- Holds the foam upper wing of a 17 g toy biplane down on a nylon saddle. Two are used, one behind the other in the centre plane, so 200,000 a year.
- The wing is 1 mm thick. Its halves meet in a shallow V, with a 3 mm hole through the joint. Each rises 8° outward along its swept leading edge; straight across the aircraft that makes 6° at the front peg and 11° at the rear peg.
- Along the aircraft the wing rises 11.5° to the rear at the front peg and falls 17° at the rear peg.
- Below the wing, the saddle has a blind hole, 2.0 mm in diameter and 2.4 mm deep from the wing's underside. Cyanoacrylate may be used there.
- Load: people pick the aircraft up by this wing, 0.2 N over both pegs, with knocks in landings.
- It stands in the airflow and in plain view.

One moulding should serve both places. The head slopes at 14°, between the two wing slopes, and the rear peg is simply turned round. The error of up to 3° is 0.2 mm at the edge of the head, which the foam takes up.

The load is small, but foam dents under a small head. This one is 7.5 mm square and bears on about 50 mm². Its underside is a keel with 8° flanks, between the wing's 6° and 11°, that lies in the wing's V, so it can't turn. At the two corners of the head's high end the errors along and across the aircraft add up to about 0.4 mm, twice the 0.2 mm by which the head squeezes the sheet. At the front peg these corners stand about 0.2 mm clear, and some 35 mm² is left to bear, ample for 0.2 N. At the rear peg they press about 0.6 mm into the 1 mm sheet. Press a few pegs home before the mould is cut: if the foam splits there, take 0.4 mm off the underside of these two corners, which the front peg won't miss. The top is flat across, and the head is 0.9 mm thick at its sides.

The shank is 1.8 mm thick, which leaves 0.1 mm all round for glue, and has a 0.3 mm lead-in. It is 3.2 mm long. When it meets the floor of the hole, 0.8 mm is left for the 1 mm sheet, so the grip doesn't depend on how hard the assembler pushes.

ABS moulds cleanly at this size and bonds well with cyanoacrylate.

The part in CadQuery (millimetres):

```python
"""Wing peg. Its origin is under the middle of the head, whose keel lies in the wing's V; the head rises toward +x."""

from math import radians, tan
import cadquery as cq

SHEET = 1
DIHEDRAL = 8
LEAD_IN = 0.3
PEG_HEAD, PEG_WALL, PEG_SLOPE, PEG_CORNER, PEG_EDGE_R = 7.5, 0.9, 14, 0.5, 0.3
PEG_HOLE, PEG_PLAY = 2, 0.2
BOSS_DEPTH = 2.4
PINCH = 0.2  # the head squeezes the sheet by this much
PEG_LENGTH = SHEET - PINCH + BOSS_DEPTH

rise = PEG_HEAD / 2 * tan(radians(DIHEDRAL))
along = cq.Vector(PEG_HEAD, 0, PEG_HEAD * tan(radians(PEG_SLOPE)))
profile = cq.Wire.makePolygon(
    [
        cq.Vector(0, y, z) - along * 0.5
        for y, z in [
            (0, 0),
            (PEG_HEAD / 2, rise),
            (PEG_HEAD / 2, rise + PEG_WALL),
            (-PEG_HEAD / 2, rise + PEG_WALL),
            (-PEG_HEAD / 2, rise),
        ]
    ],
    close=True,
)
head = (
    cq.Workplane(obj=cq.Solid.extrudeLinear(profile, [], along))
    .edges("|Z")
    .fillet(PEG_CORNER)
    .faces()
    .filter(lambda face: face.normalAt().z > 0.5)
    .edges()
    .fillet(PEG_EDGE_R)
)
pin = (
    cq.Workplane("XY", origin=(0, 0, -PEG_LENGTH))
    .circle((PEG_HOLE - PEG_PLAY) / 2)
    .extrude(PEG_LENGTH + PEG_WALL)
    .faces("<Z")
    .edges()
    .chamfer(LEAD_IN)
)

result = head.union(pin)
```
